The operator of a sandblast cabinet looks through a glass pane on the outside of its sloping steel lid, and this part holds the pane there and covers its edge. From the window's centre, the opening in the lid is 570 × 250 mm with 10 mm corner radii, the pane is 606 × 276 × 4 mm, and the lid's flat face runs 177 mm up the slope and 195 mm down it; a foam gasket under the pane must be closed to 2 mm, however hard the fixings are tightened. The pane weighs 1.7 kg and swings through 90° with the lid, hands and sleeves brush over the frame, and 3,000 frames a year are needed.

The frame has to press the pane down evenly and set the gasket's gap by itself. It is a shallow channel, 670 × 338 mm and 9.5 mm high. Its 3.5 mm web laps the glass by 18 mm at the ends and 13 mm along the long sides.

Twelve M4 screws pass through bosses that stand on the lid. The web's underside is 6 mm above the lid, so a 4 mm pane leaves exactly 2 mm for the foam, and tightening further cannot crush it. The screws lie outside the glass.

A rib round the pane locates it, 2 mm off the glass. The 1.5 mm fillet at the rib's root leaves only 0.4 mm beside the glass's upper edge: a pane of nominal size is not pinched, but one 2 mm too long would ride on the fillet. The pane must therefore be ordered with that edge bevelled by 1 mm, which gives it 1.4 mm of play on each side. The rib is 2.1 mm thick, 60% of the web, to keep sink marks off the visible face.

I mould it in ABS, because one shot gives rib, bosses and rounded outer edges together. The outside has 1.5° of draft so that it leaves the mould.

The model, in CadQuery:

```python
"""Window frame. A moulded channel whose web laps the pane; a rib locates the pane and bosses take the screws."""

import cadquery as cq

M4_HOLE = 4.5
WINDOW = (570, 250)
WINDOW_FRAME = (670, 338, 9.5)
WINDOW_PANE = (606, 276, 4)
WINDOW_BOLTS = [(x, y) for x in (-247.5, -82.5, 82.5, 247.5) for y in (-155, 155)] + [(x, y) for x in (-321, 321) for y in (-95, 95)]
FRAME_WALL = 3.5
FRAME_RIB = 2.1
DRAFT = 1.5
SLEEVE_DRAFT = 0.7
ROOT_R = 1.5
PANE_PLAY = 2


def oblong(width, height, radius, by=0):
    """A rounded rectangle with its edges moved inward; radii stay concentric."""
    return cq.Sketch().rect(width - 2 * by, height - 2 * by).vertices().fillet(radius - by)


width, height, thick = WINDOW_FRAME
under = thick - FRAME_WALL

window = (
    cq.Workplane("XY")
    .placeSketch(oblong(width, height, 18))
    .extrude(thick, taper=DRAFT)
    .faces(">Z")
    .edges()
    .fillet(FRAME_WALL)
)
channel = (
    cq.Workplane("XY")
    .placeSketch(oblong(width, height, 18, FRAME_WALL))
    .extrude(under, taper=DRAFT)
)
rib = (
    cq.Workplane("XY", origin=(0, 0, under))
    .placeSketch(oblong(*WINDOW_PANE[:2], 3, -PANE_PLAY - FRAME_RIB))
    .extrude(-under, taper=SLEEVE_DRAFT)
)
nest = (
    cq.Workplane("XY")
    .placeSketch(oblong(*WINDOW_PANE[:2], 3, -PANE_PLAY))
    .extrude(under, taper=SLEEVE_DRAFT)
)
bosses = (
    cq.Workplane("XY")
    .pushPoints(WINDOW_BOLTS)
    .eachpoint(lambda place: cq.Solid.makeCone(4.4, 4.6, under).moved(place))
)
window = window.cut(channel).union(rib).cut(nest).union(bosses)
window = window.edges(
    cq.selectors.BoxSelector((-width, -height, under - 0.01), (width, height, under + 0.01))
).fillet(ROOT_R)

opening = (
    cq.Workplane("XY")
    .placeSketch(oblong(*WINDOW, 10))
    .extrude(thick, taper=-DRAFT)
)
window = window.cut(opening)
window = window.edges(
    cq.selectors.BoxSelector(
        (-WINDOW[0] / 2 - 5, -WINDOW[1] / 2 - 5, thick - 0.01),
        (WINDOW[0] / 2 + 5, WINDOW[1] / 2 + 5, thick + 0.01),
    )
).fillet(2)

bores = cq.Workplane("XY").pushPoints(WINDOW_BOLTS).circle(M4_HOLE / 2).extrude(thick)
result = window.cut(bores)
```
